Background: a floor jack's saddle stays level because two links run beside the lifting arm and form a parallelogram with it. This is one of them; a jack takes two, so 100,000 a year.

Requirements, with sideways distances from the jack's mid-plane:
- Centre distance equal to the arm's: 206 mm.
- Rear end: turns on a fixed 9.9 mm stud, between a shoulder at 30.8 mm and a snap ring at 24.2 mm.
- Front end: turns on an 11.9 mm pin, between the saddle bracket's face at 24.3 mm and a snap ring at 31 mm.
- Load: 5 kN along the link, pull or push, when the car sits off centre.
- Slow swing of 81 degrees under load; some play is fine, up to 0.3 mm at each pin.
- Damp garages.

The link is a flat strip of S355, 6 mm thick and 23 mm wide, with two holes 206 mm apart. The space between shoulder, bracket and rings is 6.5 mm, so 6 mm leaves it free to turn.

The push is the harder case for a thin strip. Over 206 mm, a section of 23 × 6 mm buckles sideways at about 20 kN, four times the load. In pull, the weakest section is across the front hole: 5,000/((23 − 12.2) × 6) = 77 MPa.

The holes are 10.2 and 12.2 mm, which gives 0.3 mm of play on each pin, so they can stay as punched. The rear end is a half circle round its hole. The front end is a flatter arc that stands 13 mm beyond the hole's centre.

Pierced and blanked in one follow-on die, the link needs no machining. It is tumbled to take off the edges and zinc plated.

The model, in FreeCAD:

```python
"""Link."""

import FreeCAD as App
import Part
from FreeCAD import Vector

PUNCHED = 0.2  # on each hole that stays as punched
STUD_D = 10
ARM_L = 206
LOW_PIN = 12
LINK_W = 23
LINK_T = 6
LINK_END = 13
LINK_HOLES = [((0, 0), STUD_D + PUNCHED), ((-ARM_L, 0), LOW_PIN + PUNCHED)]

corner = -ARM_L - LINK_END / 2

p1 = Vector(0, LINK_W / 2, 0)
p2 = Vector(corner, LINK_W / 2, 0)
p3 = Vector(corner, -LINK_W / 2, 0)
p4 = Vector(0, -LINK_W / 2, 0)

outline = Part.Wire([
    Part.LineSegment(p1, p2).toShape(),
    Part.Arc(p2, Vector(-ARM_L - LINK_END, 0, 0), p3).toShape(),
    Part.LineSegment(p3, p4).toShape(),
    Part.Arc(p4, Vector(LINK_W / 2, 0, 0), p1).toShape(),
])
link = Part.Face(outline).extrude(Vector(0, 0, LINK_T))

for (x, y), d in LINK_HOLES:
    link = link.cut(Part.makeCylinder(d / 2, LINK_T, Vector(x, y, 0)))

result = link
Part.show(result)
```
